In each of three rotary joints of an underwater arm, a bundle of six thin wires leaves a steel tube and passes through the aluminium floor of a shell. In two of the joints the wires twist to and fro there, and the floor's edge would cut them.

- Datum: the floor's upper face. The floor is 3 mm thick, with a 5 mm hole that has a 0.4 mm chamfer at both ends.
- A flat hub is later bolted down on the datum face. Its 4 mm tube, bored 3.2 mm, ends there, in line with the hole.
- The bundle is 2.2 mm across and may bend away to any side below the floor.
- The piece must not fall out, nor hold the hub off its seat. It should go in by hand.
- Dry, inside the hull. 600 a year.

Acetal is smooth, and soft enough to spare the wires' insulation. The bush is turned from rod.

Its bore is 3.2 mm, the same as the steel tube above, so the wires meet no step. The outside is 4.96 mm, an easy fit in the 5 mm hole, which leaves a 0.88 mm wall.

A small cone on top, 0.4 mm high and 5.76 mm across, sits in the hole's own chamfer. It lies flush with the floor, so the hub seats on metal and traps the bush without glue or a press fit.

At 3.3 mm long it stands 0.3 mm out below and keeps the wires off the floor's lower edge. The bore's mouth there has a 0.5 mm chamfer, where the wires turn aside.

The model, in FreeCAD:

```python
"""Wire bush. Keeps the wires off the shell's edge. The hub traps its countersunk head."""

import FreeCAD as App
import Part
from FreeCAD import Vector

SLIP = 0.04
ROLL_JOINT_HUB = -30
ROLL_JOINT_END = -33
WIRE_HOLE = 5
WIRE_SINK = 0.4
WIRE_TUBE_D = 4
WIRE_TUBE_WALL = 0.4

WIRE_BORE = WIRE_TUBE_D - 2 * WIRE_TUBE_WALL
WIRE_BUSH_END = ROLL_JOINT_END - ROLL_JOINT_HUB - 0.3

inside = WIRE_BORE / 2
outside = (WIRE_HOLE - SLIP) / 2

half_section = Part.Face(Part.makePolygon([
    Vector(inside, 0, 0),
    Vector(outside + WIRE_SINK, 0, 0),
    Vector(outside, 0, -WIRE_SINK),
    Vector(outside, 0, WIRE_BUSH_END + 0.15),
    Vector(outside - 0.15, 0, WIRE_BUSH_END),
    Vector(inside + 0.5, 0, WIRE_BUSH_END),
    Vector(inside, 0, WIRE_BUSH_END + 0.5),
    Vector(inside, 0, 0),
]))

bush = half_section.revolve(Vector(0, 0, 0), Vector(0, 0, 1), 360)

result = bush
Part.show(result)
```
